At the pitch joints of a robot's legs, this part carries a servo's rotation to the next link; 1,800 are needed a year. With the datum on the joint axis, midway between the cheeks of the servo's bracket (z along the axis, x towards the next link), the output horn's disc seats at z 25.5 and has a 9 mm hub pointing inward and four 2 mm screw holes on a 15 mm circle, while a 6.4 mm plain bush opposite offers a running length from z −21.2 to −24.9. The next link has a flat face at x 22.5 with M2 threads at y ±5, z ±7. What turns inside sweeps 16.4 mm from the axis and has screw heads up to z −22.2, and a blocked limb brings 1.47 N m.

The load enters on one side of the servo and needs a second bearing on the other, so the part is a U round the servo. It is cut from 1.5 mm 5052-H32 and folded three times; both arms are 20 mm wide with round ends.

The horn arm lies at z 24 to 25.5, under the disc. It has a 9.2 mm hole for the hub and four tapped M2 holes. The pivot arm lies at z −22.9 to −24.4. That leaves 0.7 mm to the screw heads and 0.5 mm to the end of the bush's running length. Its 6.5 mm hole is reamed after folding, so that it lines up with the horn.

The web's inner face is at x 21, 4.6 mm clear of the sweep. Four countersinks in that face keep the screws flush, and their cones centre the next link. An 8 mm slanted step joins web and horn arm.

If all the stall torque twists the web, the shear stress is 1470 / (20 × 1.5² / 3) = 98 MPa beside the screws, just under a shear yield of about 110. The screw holes raise it, so a blocked limb has to be tested.

The part in build123d (millimetres):

```python
"""Yoke."""

from functools import cache
from build123d import *

T = 1.5
M2 = 2
M2_CLEAR = 2.2
SINK = 3.8
HORN_T = 2
HUB_D = 9
HUB_PLAY = 0.1
HORN_CIRCLE = 15
PIVOT_D = 6.5
ARM_W = 20
HORN_ARM, PIVOT_ARM = 24, 22.9  # inner faces of the two arms; the pivot arm has 0.7 of room inside and 0.5 outside
YOKE_DEPTH, YOKE_SLANT = 22.5, 8
WEB_SCREWS = [(y, z) for y in (-5, 5) for z in (-7, 7)]  # in the web, into the next link's threads
HORN_FACE = HORN_ARM + T + HORN_T


def level(z):
    return Plane.XY.offset(z)


def front(y):
    """The plane at y with x and z as its axes; it faces -y."""
    return Plane.XZ.offset(-y)


def folded(plane, *line, t=T):
    """The section of a folded sheet, from the corners of its middle line."""
    points = [Vector(*p) for p in line]
    ways = [(b - a).normalized() for a, b in zip(points, points[1:])]
    normals = [Vector(-w.Y, w.X) for w in ways]
    mitres = [normals[0], *[(a + b) / (1 + a.dot(b)) for a, b in zip(normals, normals[1:])], normals[-1]]
    sides = [[p + m * side * t / 2 for p, m in zip(points, mitres)] for side in (1, -1)]
    with BuildSketch(plane) as section:
        Polygon(*sides[1], *sides[0][::-1], align=None)
        for left, right, a, b in zip(sides[0][1:], sides[1][1:], ways, ways[1:]):
            inside, outside = (left, right) if a.cross(b).Z > 0 else (right, left)
            fillet(section.vertices().sort_by_distance(inside)[0], t)
            fillet(section.vertices().sort_by_distance(outside)[0], 2 * t)
    return section.sketch


def outline(plane, *corners):
    """A polygon; a third number rounds that corner."""
    with BuildSketch(plane) as shape:
        Polygon(*[c[:2] for c in corners], align=None)
        for x, y, radius in [c for c in corners if len(c) > 2]:
            fillet(shape.vertices().sort_by_distance((x, y, 0))[0], radius)
    return shape.sketch


def holes(plane, spots):
    """Circles, each as x, y, diameter."""
    with BuildSketch(plane) as shape:
        for x, y, d in spots:
            with Locations((x, y)):
                Circle(d / 2)
    return shape.sketch


def horn_holes(plane):
    """Room for a horn's hub, and its four tapped holes."""
    with BuildSketch(plane) as shape:
        Circle(HUB_D / 2 + HUB_PLAY)
        with PolarLocations(HORN_CIRCLE / 2, 4):
            Circle(M2 / 2)
    return shape.sketch


def countersunk(plane, spots):
    """Room for countersunk screws, whose heads lie in this plane."""
    with BuildPart() as room:
        for x, y in spots:
            section = Plane(plane.location * Pos(x, y) * Plane.XZ.location)
            revolve(outline(section, (0, 0), (0, -T), (M2_CLEAR / 2, -T), (M2_CLEAR / 2, (M2_CLEAR - SINK) / 2), (SINK / 2, 0)), Axis(section.origin, plane.z_dir))
    return room.part


def yoke_section(y):
    web, horn, pivot = YOKE_DEPTH - T / 2, HORN_ARM + T / 2, -PIVOT_ARM - T / 2
    return folded(front(y), (-ARM_W, horn), (web - YOKE_SLANT, horn), (web, horn - YOKE_SLANT), (web, pivot), (-ARM_W, pivot))


@cache
def plain_yoke():
    with BuildPart() as yoke:
        extrude(yoke_section(0), ARM_W / 2, both=True)
        with BuildSketch():
            with Locations((YOKE_DEPTH, 0)):
                SlotCenterToCenter(2 * YOKE_DEPTH, ARM_W)
        extrude(amount=HORN_FACE, both=True, mode=Mode.INTERSECT)
        extrude(horn_holes(level(HORN_ARM)), T, mode=Mode.SUBTRACT)
        extrude(holes(level(-PIVOT_ARM), [(0, 0, PIVOT_D)]), -T, mode=Mode.SUBTRACT)
    return yoke.part


@cache
def make_yoke():
    with BuildPart() as yoke:
        add(plain_yoke())
        add(countersunk(Plane.ZY.offset(T - YOKE_DEPTH), [(z, y) for y, z in WEB_SCREWS]), mode=Mode.SUBTRACT)
    return yoke.part


result = make_yoke()
```
